This plate bolts a robot joint to its limb and holds the output bearing. All depths are from the limb's face.

The limb uses six M4 screws on 50 mm at 0, 60... degrees and three 4 mm dowels on the same circle at 75, 195 and 315. A 35 mm output flange turns in the middle, reaching from outside down to 3.5. Behind it sits a crossed roller bearing, 41 mm outside, from 3.5 to 8.5, held by an M42 × 0.5 ring nut 2.3 thick.

At the back, a ring gear of 43 mm enters from 11.0 and its collar rests at 13.0. The housing is 60 mm outside with a 55 mm bore, its rim at 11.5. Six M3 × 16 screws at 30, 90... degrees on 50 mm reach threads from 14.5 to 20.5; their heads may not stand above the limb's face. Two 3 mm dowels on 49 mm, at 41 and 221 degrees, start at 10.0.

Worst loads: 1,890 N at the flange's face, 4.5 mm out, along the axis or sideways; 35 Nm from the ring gear. Make 2,000 a year.

Bearing, ring gear and housing must share one axis, so the bearing seat, nut thread, 43 mm gear pilot and 55 mm spigot are all turned in one chucking, from 6061-T6 bar. Face, pockets and holes follow on the mill, then it is tumbled and anodised.

The recess is 39 mm. That clears the turning flange by 2 mm a side and leaves a shoulder for the outer race. An outward pull of 1,890 N presses about 100 mm² of it, or 19 MPa.

The rim ends at 11.4, so it stays 0.1 short of the housing and the M3 screws clamp the ring gear's collar instead. Their heads, 3 mm high, sit in pockets 3.5 deep and 6.5 wide, open to the rim. The nearest limb dowel is 15 degrees away, which leaves a 1.3 mm wall to the pocket. The M4 threads are 7 mm deep and stay blind.

CAD program (build123d, mm):

```python
"""Front plate."""

import math
from build123d import *

BODY_D = 60
SLIP = 0.04  # play of a pilot, off the shaft
PRESS = 0.02  # interference of a press fit, and play of a close or bonded one
EDGE, LEAD = 0.2, 0.3  # broken edge, lead-in chamfer
PITCH = {1.6: 0.35, 2: 0.4, 3: 0.5, 4: 0.7}  # ISO metric coarse
CLEAR = {1.6: 1.8, 2: 2.2, 3: 3.4}
DRILL_POINT, REAM_STOCK, REAM_RUNOUT = 140, 0.2, 0.6
PLATE_T, PLATE_CHAMFER, RECESS_D = 11.5, 0.5, 39
FIXED_PCD = 50
MOUNT_M, MOUNT_DEPTH = 4, 7  # depth
LOCATOR_D, LOCATOR_ANGLE = 4, 75  # H7, for ISO 8734 pins
FIXED_LOCATOR_DEPTH = 6
CASE_M = 3
CASE_ANGLE = 30
POCKET_W, POCKET_DEPTH, POCKET_FLARE = 6.5, 3.5, 0.5
SPIGOT_D, SPIGOT_L = 55, 1.5
SEAM = 0.1  # the rims stay this far apart, so that the case screws clamp the ring gear's collar
DOWEL_D = 3
DOWEL_PCD = 49
DOWEL_ANGLE = 41
DOWEL_Z = 10
MAIN_OD = 41
MAIN_W = 5
MAIN_Z = 3.5
CLAMP_T = 2.3
OUTER_CLAMP_M = 42
RELIEF_W = 1
OUTER_RELIEF_D = 42.2
CLAMP_Z = MAIN_Z + MAIN_W
RELIEF_Z, CLAMP_END_Z = CLAMP_Z - RELIEF_W, CLAMP_Z + CLAMP_T
RING_D = 43
COLLAR_Z = PLATE_T + SPIGOT_L


def polar(r, angle):
    return r * math.cos(math.radians(angle)), r * math.sin(math.radians(angle))


def circle_of(pcd, count, angle=0):
    return [polar(pcd / 2, angle + k * 360 / count) for k in range(count)]


def contour(origin, *steps):
    """A turned contour as (radius, z) from the piece's front face, the station origin.
    A step is (diameter, from station, to station, chamfer at its front, chamfer at its rear); a bore's chamfers are negative."""
    points = []
    for d, start, end, front, rear in steps:
        a, b = start - origin, end - origin
        points += [(d / 2 - front, a), (d / 2, a + abs(front))] if front else [(d / 2, a)]
        points += [(d / 2, b - abs(rear)), (d / 2 - rear, b)] if rear else [(d / 2, b)]
    return [(round(r, 4), round(z, 4)) for r, z in points]


def section(outside, inside=None):
    """The half section between two contours, ready to revolve."""
    inside = inside or [(0, outside[0][1]), (0, outside[-1][1])]
    return Face(Wire.make_polygon([(r, 0, z) for r, z in outside + inside[::-1]]))


def ring_section(outer_d, inner_d, start, end):
    return section(contour(0, (outer_d, start, end, 0, 0)), contour(0, (inner_d, start, end, 0, 0)))


def blind_hole(d, depth, core, core_depth, mouth):
    """A countersunk hole along +z that ends in its pilot drill's point."""
    point = core / 2 / math.tan(math.radians(DRILL_POINT / 2))
    wall = [(d / 2 + mouth, 0), (d / 2, mouth), (d / 2, depth), (core / 2, depth), (core / 2, core_depth)]
    return Solid.revolve(section(wall, [(0, 0), (0, core_depth + point)]), 360, Axis.Z)


def tapped(m, depth):
    return blind_hole(m, depth, m - PITCH[m], depth + 2 * PITCH[m], 0.1)


def reamed(d, depth):
    return blind_hole(d, depth, round(d - REAM_STOCK, 1), depth + REAM_RUNOUT, 0.1)


def from_rear(z, places):
    return Locations(*[Location((x, y, z), (180, 0, 0)) for x, y in places])


MOUNT_AT = circle_of(FIXED_PCD, 6)
CASE_AT = circle_of(FIXED_PCD, 6, CASE_ANGLE)
FIXED_LOCATOR_AT = circle_of(FIXED_PCD, 3, LOCATOR_ANGLE)
DOWEL_AT = circle_of(DOWEL_PCD, 2, DOWEL_ANGLE)
PLATE_OUT = contour(0, (BODY_D, 0, PLATE_T - SEAM, PLATE_CHAMFER, EDGE), (SPIGOT_D - SLIP, PLATE_T - SEAM, COLLAR_Z, 0, LEAD))
PLATE_IN = contour(0, (RECESS_D, 0, MAIN_Z, -LEAD, 0), (MAIN_OD, MAIN_Z, RELIEF_Z, 0, -EDGE), (OUTER_CLAMP_M, RELIEF_Z, CLAMP_END_Z, 0, -EDGE), (RING_D, CLAMP_END_Z, COLLAR_Z, 0, -LEAD))


def rim_pocket(centre_r, width, rim_r, flare=0):
    """A screw's pocket on +x, open to the rim; flare breaks its mouth's corners."""
    half, past = width / 2, 2
    mouth = math.sqrt(rim_r**2 - half**2) - flare
    spread = half + (flare + past) * bool(flare)
    side = [(centre_r, half), *[(mouth, half)] * bool(flare), (mouth + flare + past, spread)]
    with BuildSketch() as pocket:
        with BuildLine():
            Polyline(*side, *[(x, -y) for x, y in side[::-1]])
            ThreePointArc((centre_r, -half), (centre_r - half, 0), (centre_r, half))
        make_face()
    return pocket.face()


pocket = rim_pocket(FIXED_PCD / 2, POCKET_W, BODY_D / 2, POCKET_FLARE)
with BuildPart() as plate:
    revolve(section(PLATE_OUT, PLATE_IN), Axis.Z)
    revolve(ring_section(OUTER_RELIEF_D, MAIN_OD, RELIEF_Z, CLAMP_Z), Axis.Z, mode=Mode.SUBTRACT)
    with BuildSketch():
        with PolarLocations(0, len(CASE_AT), CASE_ANGLE):
            add(pocket)
    extrude(amount=POCKET_DEPTH, mode=Mode.SUBTRACT)
    with Locations(*CASE_AT):
        Hole(CLEAR[CASE_M] / 2)
    with Locations(*MOUNT_AT):
        add(tapped(MOUNT_M, MOUNT_DEPTH), mode=Mode.SUBTRACT)
    with Locations(*FIXED_LOCATOR_AT):
        add(reamed(LOCATOR_D, FIXED_LOCATOR_DEPTH), mode=Mode.SUBTRACT)
    with from_rear(COLLAR_Z, DOWEL_AT):
        add(reamed(DOWEL_D + PRESS, COLLAR_Z - DOWEL_Z + LEAD), mode=Mode.SUBTRACT)

result = plate.part
```
